Job: hold a spring-loaded forearm shut, and let go when a servo's finger pushes. The catch sits on the flank of the arm's upper link. Datum: the middle of its socket, on the link's centre plane; x to the elbow, z to the link's back, w outward, in mm.

- Socket: 10.6 along x, 7 high, open at w = 21, 6.6 deep. A 2 mm self-tapping screw comes in from the −z side at w = 17.8.
- Forearm ledge: 4.6 high, its lip at w = 24.5, its underside at (3, −36), rising 14° toward the elbow. It pulls 20 N away from the socket, or 40 N if the other catch lets go first.
- Finger: comes from the elbow side, 3.3 to 8.3 below the ledge, about a shaft at (−1, −37), w = 0. Its face slopes: the nose leads on a 23.9 radius, and the heel follows on a 25.6 radius.

When the arm is folded by hand, the catch must snap over the ledge. We need two a year.

Holding and letting go both depend on one springy blade. It is 2 mm thick, stands 0.2 mm outside the ledge and is free over about 31 mm. The finger moves its foot out by 3.4 mm, which bends PLA (about 3 GPa) to roughly 1.5 × 3,000 × 2 × 3.4 / 38² = 21 MPa. The arm is printed on its outer face, so that this bending runs along the layers.

The hook overlaps the ledge by 1.2 mm. Its face is undercut by 9°, so 20 N draws it inward with 3.2 N instead of peeling it off. Toward the head the barb is 0.6 mm shallower, because that edge lags when the loaded blade twists.

Below the hook the foot carries a cam. Its edge on the elbow side lies further out than its crown, so the finger enters freely and then lifts. Under the cam a ramp lets the ledge push the blade aside as the arm is folded.

A rectangular tenon with 0.15 mm of play keys the root in its socket, and the screw bites into it.

CAD program (build123d, mm):

```python
"""Near catch arm.

Origin, x and z are the brief's; its w runs toward -y, the near side.
SOCKET and the blade's outlines (BLADE_FRONT, BLADE_FOOT, BLADE_BACK) are (x, z) from the head joint.
"""

import math
from build123d import *

LINK_LENGTH = 155  # head joint to elbow
FOLD_ANGLE = 19  # forearm's underside against the upper link, folded
TAPPER_PILOT = 1.6
LEAD_IN = 0.4
END_PLAY = 0.6  # between the tenon's end and the socket's floor
BLOCK_W = 21
SOCKET, SOCKET_L, SOCKET_H, SOCKET_DEPTH, SOCKET_PLAY = (129.3, 9), 10.6, 7, 6.6, 0.15
CATCH_SCREW_W = 17.8
LATCH_TILT = 5
BELLY_KINK = (-54, -16)
LATCH_X = -34.3


def belly_z(x):
    return BELLY_KINK[1] - (x - BELLY_KINK[0]) * math.tan(math.radians(LATCH_TILT))


LEDGE_W = 24.5
BLADE_IN, BLADE_T = LEDGE_W + 0.2, 2
BLADE_FRONT = [(127.6, 7), (126.3, -10), (128.6, -26)]
BLADE_FOOT = [(128.3, -31), (130.3, -39), (140.3, -36.6)]
BLADE_BACK = [(135.3, -23.2), (134, -8), (133.8, 7)]
BARREL_D, BARREL_L = 8.4, 11.4
BLADE_CORNER = 1
HOOK_W, HOOK_UNDERCUT, HOOK_GAP, HOOK_H, HOOK_CHAMFER = LEDGE_W - 1.2, 9, 0.15, 2.7, 0.6  # a barb across the whole blade
HOOK_STEP = 3.5  # from the latch servo's axis: ahead of it the barb is shallower by its chamfer
CAM_FRONT, CAM_REAR, CAM_W = -1, 9.7, 22.2  # the foot's edges from the latch servo's axis, and its ridge
CAM_ROWS = [(HOOK_H, HOOK_W + HOOK_CHAMFER), (6.5, CAM_W), (7.3, CAM_W), (11.6, BLADE_IN)]  # (z, w): a ridge for the finger, a ramp for the ledge
NEAR_CROWN, NEAR_ENTRY_W = 0.5, 23.1  # the finger's nose comes in at the rear edge, on the elbow side, 1 clear of it


def turned(x, z, angle=0, y=0):
    """A place in the side view, turned anticlockwise."""
    return Pos(x, y, z) * Rot(0, -angle, 0)


def flank(w):
    """The side view's sketch plane, w out from the centre plane on the near side."""
    return Plane.XZ.offset(w)


FOREARM_IN_LINK = turned(LINK_LENGTH, 0, FOLD_ANGLE)
LATCH_IN_FOREARM = turned(LATCH_X, belly_z(LATCH_X), -LATCH_TILT) * Rot(180, 0, 0)  # z down, y toward the near side
CATCH_IN_LINK = Pos(SOCKET[0], 0, SOCKET[1])
FAR_OUT = 60  # beyond any piece's flank
entry = CAM_REAR
entry_w = NEAR_ENTRY_W
crown = NEAR_CROWN
leave = CAM_FRONT

in_link = CATCH_IN_LINK.inverse()
latch = in_link * FOREARM_IN_LINK * LATCH_IN_FOREARM
outside = BLADE_IN + BLADE_T
tip, root = (HOOK_GAP + (w - LEDGE_W) * math.tan(math.radians(HOOK_UNDERCUT)) for w in (HOOK_W, BLADE_IN))
with BuildSketch(Plane(in_link * flank(CAM_W - 1).location)) as outline:
    with BuildLine():
        ThreePointArc(*BLADE_FRONT)
        Polyline(BLADE_FRONT[-1], *BLADE_FOOT, BLADE_BACK[0])
        ThreePointArc(*BLADE_BACK)
        Line(BLADE_BACK[-1], BLADE_FRONT[0])
    make_face()
    fillet(outline.vertices().sort_by(Axis.Y)[:2], BLADE_CORNER)
with BuildPart() as arm:
    for z, w in CAM_ROWS:  # foot
        with BuildSketch(Plane(latch).offset(z)):
            Polygon((entry, outside), (entry, max(entry_w, w)), (crown, w), (leave, w), (leave, outside), align=None)
    loft(ruled=True)
    with BuildSketch(Plane(latch * Plane.YZ.location)):  # blade and undercut hook
        Polygon((outside, -FAR_OUT), (outside, HOOK_H), (HOOK_W + HOOK_CHAMFER, HOOK_H), (HOOK_W, HOOK_H - HOOK_CHAMFER), (HOOK_W, tip), (BLADE_IN, root), (BLADE_IN, -FAR_OUT), align=None)
    extrude(amount=FAR_OUT, both=True)
    with BuildSketch(Plane(latch)):  # step in the barb: the loaded blade twists as it is spread, and its front edge lags
        with Locations((HOOK_STEP, HOOK_W + HOOK_CHAMFER)):
            Rectangle(FAR_OUT, HOOK_W, align=Align.MAX)
    extrude(amount=HOOK_H, both=True, mode=Mode.SUBTRACT)
    extrude(outline.sketch, amount=outside, dir=(0, -1, 0), mode=Mode.INTERSECT)
    with BuildSketch(Plane.YZ):  # round root, flat on the link and on the printer's bed
        with Locations((BARREL_D / 2 - LEAD_IN - outside, 0)):
            Circle(BARREL_D / 2)
        with Locations((-BLOCK_W, 0)):
            Rectangle(outside - BLOCK_W, BARREL_D, align=(Align.MAX, Align.CENTER), mode=Mode.INTERSECT)
    extrude(amount=BARREL_L / 2, both=True)
    with BuildSketch(flank(BLOCK_W)):  # tenon; its screw draws it against the socket's front wall
        with Locations((0, -SOCKET_PLAY)):
            Rectangle(SOCKET_L - 2 * SOCKET_PLAY, SOCKET_H - 2 * SOCKET_PLAY)
    extrude(amount=END_PLAY - SOCKET_DEPTH)
    chamfer(arm.faces().sort_by(Axis.Y)[-1].edges(), LEAD_IN)
    with Locations((0, -CATCH_SCREW_W, 0)):
        Cylinder(TAPPER_PILOT / 2, SOCKET_H, mode=Mode.SUBTRACT)

result = arm.part
```
